A hand lever drives this plunger down to pump oil in a hydraulic jack. Distances are from the centre of the pin that joins it to the lever.

- Pin: 7 mm, crosswise. The lever's cheeks are 11.6 mm apart, and about 10 mm is free all round the pin.
- Barrel: reamed 10 mm bore. At the bottom of the stroke its floor is 61.85 mm below the pin and its mouth 14.9 mm below.
- Stroke: 18.4 mm. The plunger meeting the floor is the lever's lower stop.
- Oil: up to 73 MPa, to be sealed at the plunger. Force at the pin is up to 6 kN downwards, with up to 0.7 kN sideways, square to the pin, at the top of the stroke, where the links that hold the lever lean 8°; the return stroke pulls only against suction and friction.
- The shank is exposed to rain and grit. We build 50,000 jacks a year, with one plunger each.

The shank slides in a close bore and is exposed at every stroke, so it is 42CrMo4, hardened through, ground and hard chromed. At 9.96 mm it has 0.04 mm of clearance.

The pin-to-tip length is 61.8 mm, so the tip lands on the barrel floor as the lever reaches its stop. At the top of the stroke 25 mm is still guided. There the sideways force acts 33.3 mm above the barrel's mouth and bends the shank to 240 MPa, or about 320 MPa with the thrust; hardened and tempered 42CrMo4 yields at about 900 MPa.

The seal sits near the tip, in a 7 mm groove 3.8 mm wide. It holds a 1.8 mm O-ring, squeezed 17%, and a 1.3 mm PTFE ring that keeps it out of the gap.

The eye is 11 mm across, to fit between the cheeks, with a 7.2 mm cross hole. That leaves thin walls beside the pin, but pumping force bears on the solid steel below it. The walls carry only the light return stroke.

The model, in CadQuery:

```python
"""Plunger, upright: z = 0 at its tip, and the pin's centre at z = PLUNGER_L."""

from math import asin, cos, degrees, radians, sin
import cadquery as cq

PUMP_Y = 7
PORT_Z = 29.5
PLUNGER_D, EYE_D = 10, 11  # the shank is 1 thinner than the eye, to keep the hand's force under 400 N
PIN_D = 7
PIN_PLAY = 0.2
BARREL_FLOOR = 3
PORT_RING_T = 1.5
PLUNGER_GROOVE = 7
LINK_L = 68
CRANK = 23
HANDLE_ANGLE = 19
HANDLE_LOW = -5
PIN_Z = 105.3
LUG_Y = PUMP_Y + 25
BARREL_Z = PORT_Z + PORT_RING_T


def lean(handle):
    """How far the links lean forward with the handle so many degrees over the level."""
    return degrees(asin((LUG_Y - PUMP_Y - CRANK * cos(radians(handle))) / LINK_L))


def pin_rise(handle):
    """The plunger's pin over the base's pin."""
    return LINK_L * cos(radians(lean(handle))) + CRANK * sin(radians(handle))


LUG_Z = PIN_Z - pin_rise(HANDLE_ANGLE)
PLUNGER_L = round(LUG_Z + pin_rise(HANDLE_LOW) - BARREL_Z - BARREL_FLOOR - 0.05, 1)  # tip to pin


def half_section(profile):
    """The sketch of a round piece from its (diameter, z) corners."""
    return cq.Workplane("XZ").polyline([(d / 2, z) for d, z in profile]).close()


PLUNGER_FIT = PLUNGER_D - 0.04
SEAL_Z = 3
SEAL_W = 3.8
EYE = 8.5
PLUNGER = [(PLUNGER_FIT - 1.2, 0), (PLUNGER_FIT, 1.5), (PLUNGER_FIT, SEAL_Z), (PLUNGER_GROOVE, SEAL_Z), (PLUNGER_GROOVE, SEAL_Z + SEAL_W), (PLUNGER_FIT, SEAL_Z + SEAL_W),
           (PLUNGER_FIT, PLUNGER_L - EYE + 1), (EYE_D, PLUNGER_L - EYE + 2), (EYE_D, PLUNGER_L + EYE - 0.5), (EYE_D - 1, PLUNGER_L + EYE)]

plunger = half_section([(0, 0), *PLUNGER, (0, PLUNGER_L + EYE)]).revolve(360, (0, 0, 0), (0, 1, 0))
pin_hole = (
    cq.Workplane("YZ", origin=(0, 0, PLUNGER_L))
    .circle((PIN_D + PIN_PLAY) / 2)
    .extrude(EYE_D, both=True)
)

result = plunger.cut(pin_hole)
```
